A toothed belt runs in an open recess on the side of a robot's forearm. The recess needs a lid that keeps out dust and fingers and comes off when the belt is adjusted. The datum is the flat rim of the recess, on the axis of the driven pulley.

- Rim outline: two half circles of 120 mm radius, 358.5 mm apart, joined by straight sides. The recess inside has a radius of 92 mm.
- Eight M6 threads on 105 mm radius, four round each end: at 90, 150, 210 and 270° at the driven end, mirrored at the other.
- Pulleys at 0 and 240 mm along the centre line. Their end screws stand 19 mm above the rim and turn.
- The lid may stand at most 35 mm proud, with no snagging edges or screw heads.
- It moves with the arm, so weight counts. It takes knocks, but no steady load.
- 300 a year.

A light, shallow shell with local bosses is a simple sand casting, and A356 aluminium fills thin walls well. Only the seating face and the screw holes are machined.

The turning screws stand 19 mm above the rim. I put the ceiling at 23 mm, which leaves 4 mm, and make it 5 mm thick. The cover is then 28 mm high, inside the 35 mm allowed. The side wall is 8 mm at the rim, to give a firm seat.

All sides have 3° of draft, so that the pattern draws straight out. The outer edge has a 7 mm radius and does not catch cables or clothing.

Eight bosses, 11 mm in radius at their roots, carry the screws down to the rim, so tightening does not bend the shell. Their heads sit 13 mm deep in 11.5 mm counterbores, below the surface.

CAD program (CadQuery, mm):

```python
"""Belt cover. The brief's datum, the rim on the driven pulley's axis, lies at x = -1148.5, y = 224, z = 0. The lid stands toward +y, and the other pulley lies toward +x."""

import math
import cadquery as cq

FOREARM_L = 1148.5  # from the origin to the driven pulley's axis, toward -x
CLEARANCE = {4: 4.5, 5: 5.5, 6: 6.6, 8: 9, 10: 11, 12: 13.5, 16: 17.5, 20: 22}
HEAD_X, HEAD_R, HEAD_DRAFT = -790, 120, 3
COVER_Y = 224
COVER_EDGE_R, COVER_H, COVER_WALL, COVER_RIM, COVER_BOSS_R, COVER_SEAT = 7, 28, 5, 8, 11, 15


def near(y):
    """The workplane at y that faces -y; its axes are x and z."""
    return cq.Workplane("XZ", origin=(0, y, 0))


def far(y):
    """The workplane at y that faces +y; its axes are x and -z."""
    return cq.Workplane(cq.Plane((0, y, 0), (1, 0, 0), (0, 1, 0)))


def polar(r, angle):
    return r * math.cos(math.radians(angle)), r * math.sin(math.radians(angle))


COVER_RING = [(x0 + x, z) for x0, angles in ((-FOREARM_L, (90, 150, 210, 270)), (HEAD_X, (-90, -30, 30, 90))) for x, z in (polar(HEAD_R - 15, a) for a in angles)]


def head(r, height, edge_r):
    """The forearm's head from the side, drafted from the rim up and rounded at the top."""
    return (
        far(COVER_Y)
        .center((HEAD_X - FOREARM_L) / 2, 0)
        .slot2D(HEAD_X + FOREARM_L + 2 * r, 2 * r)
        .extrude(height, taper=HEAD_DRAFT)
        .faces(">Y")
        .edges()
        .fillet(edge_r)
    )


ceiling = COVER_Y + COVER_H - COVER_WALL
hollow = head(HEAD_R - COVER_RIM, COVER_H - COVER_WALL, 3)
bosses = (
    near(ceiling + 1)
    .pushPoints(COVER_RING)
    .circle(COVER_BOSS_R)
    .extrude(ceiling + 1 - COVER_Y, taper=HEAD_DRAFT)
)

cover = head(HEAD_R, COVER_H, COVER_EDGE_R).cut(hollow).union(bosses)

# screw holes, with the heads' seats sunk from the top
cover = (
    cover.copyWorkplane(far(COVER_Y + COVER_H))
    .pushPoints(COVER_RING)
    .cboreHole(CLEARANCE[6], 11.5, COVER_H - COVER_SEAT)
)

result = cover
```
